- Carries a quadcopter's flight controller clear of the frame's vibration.
- Datum: the centre of the controller; u forward, v left.
- Controller: case 55 x 38 x 15 mm, 37 g, flat underneath. It sits on two adhesive foam pads of 20 x 30 x 1 mm, centred at u = ±12, long side across.
- Four silicone damper balls at (±13, ±26) stand on the deck below. Each has a 4.5 mm neck that holds a 1.5 mm panel, and a lip 6.4 mm across and 1.2 mm high above it.
- Worst load: 33 g in a hard landing, about 12 N.
- 1,200 a year, used under a vented cover.

The dampers' necks fix the thickness at 1.5 mm and the holes at 4.5 mm. What is left is a light, stiff, insulating plate, so I rout it from phenolic laminate sheet; the outline needs no tool of its own.

The plate is 51 mm long and 63 mm across. In the middle it carries the whole of both foam pads, and the controller's case overhangs it by 2 mm at each end. Towards the sides it narrows to 34 mm, just enough to leave material round the damper holes. The dampers' lips start 22.8 mm from the centreline, 3.8 mm outside the case, so they can be pulled through with the controller in place. Corners are rounded to 4 and 5 mm.

CAD program (CadQuery, mm):

```python
"""Tray."""

import cadquery as cq

DECK_T = 1.5
DAMPERS = [(u, v) for u in (-13, 13) for v in (-26, 26)]
DAMPER_NECK = 4.5
CONTROLLER = (55, 38, 15)


def both_sides(left):
    """The corners of a left half, nose to tail, followed by their mirror image."""
    return [*left, *[(u, -v) for u, v in reversed(left)]]


(u, v), half = DAMPERS[-1], CONTROLLER[0] / 2 - 2
tray = (
    cq.Workplane("XY")
    .polyline(both_sides([(half, 17), (u + 4, v + 5.5), (-u - 4, v + 5.5), (-half, 17)]))
    .close()
    .extrude(DECK_T)
    .edges("|Z and (<Y or >Y)")
    .fillet(5)
    .edges("|Z and (<X or >X)")
    .fillet(4)
    .faces(">Z")
    .workplane(origin=(0, 0, 0))
    .pushPoints(DAMPERS)
    .hole(DAMPER_NECK)
)

result = tray
```
